- Draws three jaws rearward in a riveter's nose and wedges them onto a mandrel.
- Datum: the pull rod's front shoulder, on which the case seats.
- Rod: spigot M12 x 1, 11 mm long. The fillet at its shoulder runs out at 12.2 mm across.
- Jaws: together a cone of 12 degrees a side. Shut, they reach from 28 to 39.9 mm ahead of the datum and are 10.8 mm across at the heel. To open, they move 6.4 mm rearward in the cone and grow to 13.5 mm across.
- Behind them: a pusher 10 mm across and a spring 9 mm across.
- Nosepiece tail: 6.6 mm across, entering from the front.
- Sleeve: bore 17.5 mm, with a step that stops the case 36 mm ahead of the datum.
- Pull 9,000 N.
- Must come off for cleaning the jaws.
- 10,000 a year.

The cone decides this part. It opens toward the rear, so one boring tool reaches it and the jaws go in from behind. The 11 mm hole ahead of the thread lets the shut jaws through.

Behind the cone, a room 14 mm across gives the open heels 0.25 mm a side. Its wall is the weakest in tension: 9,000 / 73 mm² = 123 MPa. The jaws also try to burst the cone. Without friction that is 9,000 / (2π tan 12°) = 6.7 kN over 38 mm² of wall, about 180 MPa.

I turn it from 42CrMo4 and harden it to 50 HRC, mainly so that the jaws don't score the cone; then it is blackened.

The 17 mm outside runs free in the sleeve. The 7.4 mm mouth clears the nosepiece's tail. A countersink of 12.4 mm clears the rod's fillet, so the case seats flat, and two flats 15 mm apart take a spanner.

CAD program (FreeCAD, mm):

```python
"""Jaw case. z = 0 is its front end, and z runs rearward; the rod's shoulder, the brief's datum, is at z = 36."""

from math import radians, tan
import FreeCAD as App
import Part
from FreeCAD import Vector

FINE = 1  # pitch of the thread for the rod
CASE_THREAD = 12
CHAMFER = 0.7
CASE_SINK_D = 12.4
CASE_D, CASE_L, CASE_TIP_D, CASE_TAPER, MOUTH_D, CONE = 17, 36, 14, 2, 7.4, 12
CASE_TAPPED, HEEL_ROOM_D, HEEL_ROOM_TO, CASE_AF, FLATS_L = 13, 14, 17, 15, 9


def tand(a): return tan(radians(a))


CONE_L = (CASE_THREAD - MOUTH_D) / 2 / tand(CONE)


def turned(*points):
    """Revolves (radius, z) points about z."""
    outline = [Vector(r, 0, z) for r, z in points]
    face = Part.Face(Part.makePolygon(outline + outline[:1]))
    return face.revolve(Vector(0, 0, 0), Vector(0, 0, 1), 360)


def case_outline():
    return [(CASE_TIP_D / 2, 0), (CASE_D / 2, CASE_TAPER), (CASE_D / 2, CASE_L - CHAMFER / 2), (CASE_D / 2 - CHAMFER / 2, CASE_L)]


thread, core, room, tapped = CASE_THREAD / 2, (CASE_THREAD - FINE) / 2, HEEL_ROOM_D / 2, CASE_L - CASE_TAPPED
sink = CASE_SINK_D / 2
part = turned(*case_outline(), (sink, CASE_L), (thread, CASE_L - (sink - thread)), (thread, tapped), (core, tapped), (core, HEEL_ROOM_TO),
              (room, HEEL_ROOM_TO), (room, CONE_L), (thread, CONE_L), (MOUTH_D / 2, 0))
flats = [
    Part.makeBox(CASE_D, CASE_AF, FLATS_L, Vector(-CASE_D / 2, side * CASE_AF - CASE_AF / 2, CASE_L - FLATS_L))
    for side in (1, -1)
]

result = part.cut(flats)
Part.show(result)
```
